The thumb of this prosthetic hand bends itself: a motor inside it draws a nut along a screw, and your part ties that nut to a fixed point beyond the hinge.

Both ends turn on 2 mm steel pins, 11 mm apart, each in a slot 1.8 mm wide. The 4 mm drive screw runs alongside, its axis 4.8 mm from the nut pin's centre. Closing against the rated thumb load pulls the part with 230 N; opening pushes it only lightly. When the thumb catches on something the pull can rise much further. The thrust bearing behind the screw bears 640 N static and lies deep in the thumb, so this cheaper piece has to go first. It works in grease under a rubber boot. One a hand, 100 a year.

Between 230 N, which it must hold every day, and 640 N, which would mark the bearing, there is room for a link that fails on purpose. I cut it from 1.52 mm phosphor bronze with a waist 0.9 mm wide. That is 1.37 mm², so the rated pull gives 168 MPa. At a strength near 410 MPa it tears at about 560 N, and it stretches well before that, which warns the technician.

That depends on the sheet's temper. Phosphor bronze is also sold at 600 MPa, where the link would tear only at about 820 N, after the bearing is marked. So the sheet must come with a certificate of 450 MPa at most, which is 616 N here. Soft annealed sheet won't do either: it can yield near 150 MPa, which is 205 N, less than the daily pull. So the certificate must also show a yield of 250 MPa at least, or 342 N. Lightly rolled sheet has both. One link of each batch is pulled until it breaks: it must take 230 N without lasting stretch, and tear below 640 N.

The waist is formed by hollows of 2 mm radius on both flanks, so there is no sharp notch to start a crack. The eyes have a radius of 2.1 mm. That leaves 0.7 mm to the face of the drive screw and about twice the waist's section beside each hole.

In the 1.8 mm slots the link has 0.28 mm of play. A laser cuts the outline, and both eyes are drilled and reamed to 2.1 mm in a jig.

The model, in CadQuery:

```python
"""Thumb link."""

import math
import cadquery as cq

RUN = 0.1  # reamed over the size of a 2 mm pin that turns
PIN = 2
LINK_L = 11
THUMB_LINK_T = 1.52
THUMB_EYE_R = 2.1
THUMB_WAIST = 0.9
FLANK_R = 2
FLANK_Y = 3.6


def sin(a):
    return math.sin(math.radians(a))


def cos(a):
    return math.cos(math.radians(a))


def polar(r, angle):
    return r * cos(angle), r * sin(angle)


def thumb_link_outline():
    """The waist bears the rated 230 N at 170 MPa. In a snag it stretches at 380 N and tears at 560, under the bearing's 640 N."""
    waist = THUMB_WAIST / 2
    flank_x = waist + FLANK_R

    # the short straight between eye and flank touches both at this angle
    normal = math.degrees(
        math.atan2(FLANK_Y, flank_x)
        - math.acos((THUMB_EYE_R + FLANK_R) / math.hypot(flank_x, FLANK_Y))
    )
    ex, ey = polar(THUMB_EYE_R, normal)
    dx, dy = polar(FLANK_R, normal)
    hx, hy = flank_x - dx, FLANK_Y - dy
    dx, dy = polar(FLANK_R, normal / 2)
    mx, my = flank_x - dx, FLANK_Y - dy

    return (
        cq.Workplane("XY")
        .moveTo(-ex, ey)
        .threePointArc((0, -THUMB_EYE_R), (ex, ey))
        .lineTo(hx, hy)
        .threePointArc((mx, my), (waist, FLANK_Y))
        .lineTo(waist, LINK_L - FLANK_Y)
        .threePointArc((mx, LINK_L - my), (hx, LINK_L - hy))
        .lineTo(ex, LINK_L - ey)
        .threePointArc((0, LINK_L + THUMB_EYE_R), (-ex, LINK_L - ey))
        .lineTo(-hx, LINK_L - hy)
        .threePointArc((-mx, LINK_L - my), (-waist, LINK_L - FLANK_Y))
        .lineTo(-waist, FLANK_Y)
        .threePointArc((-mx, my), (-hx, hy))
        .close()
    )


link = (
    thumb_link_outline()
    .extrude(THUMB_LINK_T)
    .faces(">Z")
    .workplane(origin=(0, 0, 0))
    .pushPoints([(0, 0), (0, LINK_L)])
    .hole(PIN + RUN)
)

result = link
```
